Two layers of springs and blades lie side by side in a knife handle, and this plate keeps them apart. Datum: handle centre, x along it, y toward the back.

- It sits on three pins: 2.3 mm at (39.2, −1) and (−39.7, −0.4), and 2 mm at (−1.5, 4.3).
- Its outline follows the handle. At x = −40.2, −20.1, 0, 20.1, 40.2 the back is at 6.0, 7.4, 7.6, 6.0, 5.2 and the front at −6.2, −4.6, −6.1, −6.3, −6.0. The ends are 12 mm arcs to x = ±46.1.
- Blade tangs turn against it at both end pins, with rounds of up to 4.6 mm radius.
- The springs' inner edges run from about y = 2.5 at x = 28, through 2 at the centre pin, to 2.9 or more at x = −29.
- Below the springs, between x = 16 and −13, a shut blade leans right through this plate's plane.

Parts are oiled. Quantity: 60,000 a year.

The leaning blade decides the shape. A full plate would stop it, so I cut the front away between the two ends and leave a bridge along the back, between the springs. The cut stays about 6 mm from the head pivot and 5.7 mm from the other, so the tangs' rounds still run on solid metal. Its inner corners have 4 mm radii, which avoids a notch where the bridge meets the ends. The opening also saves over 3 g.

The material is C260 brass strip, 0.76 mm thick, because oiled steel slides well on it. The plate is flat, so one pierce-and-blank tool makes it with no forming. Pin holes have 0.1 mm of clearance: 2.4 mm at the ends and 2.1 mm at the centre.

CAD program (CadQuery, mm):

```python
"""Centre liner."""

import math
import cadquery as cq

STEP = 6.7
BACK = (5.1, 6.0, 6.6, 7.1, 7.4, 7.6, 7.7, 7.6, 7.3, 6.7, 6.0, 5.5, 5.2, 5.2, 5.2)
FRONT = (-7.0, -6.2, -5.4, -4.8, -4.6, -4.8, -5.2, -6.1, -6.6, -6.5, -6.3, -6.1, -6.0, -6.0, -6.1)
STATIONS = [STEP * (i - len(BACK) // 2) for i in range(len(BACK))]
LENGTH, END_R, END_Y, CORNER_R = 92.2, 12, -0.6, 0.6
LINER_T = 0.76
WELL, WELL_R = ((35.5, -8), (31, 3), (-1.5, 1.5), (-32, 4), (-36.5, -8)), 4  # cut-away of the centre liner
HEAD = (39.2, -1)
CAP = (-39.7, -0.4)
PIVOT_HOLE = 2.4
CENTRE = (-1.5, 4.3)
PIN_HOLE = 2.1


def handle_outline():
    back, front = list(zip(STATIONS, BACK)), list(zip(STATIONS, FRONT))
    sides = (
        cq.Workplane("XY")
        .moveTo(*front[0])
        .spline(front[1:], includeCurrent=True)
        .lineTo(*back[-1])
        .spline(back[-2::-1], includeCurrent=True)
        .close()
    )
    end_x = LENGTH / 2 - END_R
    return (
        cq.Sketch()
        .face(sides.val())
        .slot(2 * math.hypot(end_x, END_Y), 2 * END_R, math.degrees(math.atan2(END_Y, end_x)), mode="i")
    )


def in_well(edge):
    # the corners inside the cut-away, not those where it meets the front
    return WELL[-1][0] + 3 < edge.Center().x < WELL[0][0] - 3


def pinned_plate(outline):
    return (
        cq.Workplane("XY")
        .placeSketch(outline)
        .extrude(LINER_T)
        .edges("|Z")
        .filter(lambda e: not in_well(e))
        .fillet(CORNER_R)
        .edges("|Z")
        .filter(in_well)
        .fillet(WELL_R)
        .faces(">Z")
        .workplane(origin=(0, 0, 0))
        .pushPoints([HEAD, CAP])
        .hole(PIVOT_HOLE)
        .faces(">Z")
        .workplane(origin=(0, 0, 0))
        .pushPoints([CENTRE])
        .hole(PIN_HOLE)
    )


outline = handle_outline().polygon([*WELL, WELL[0]], mode="s")

result = pinned_plate(outline)
```
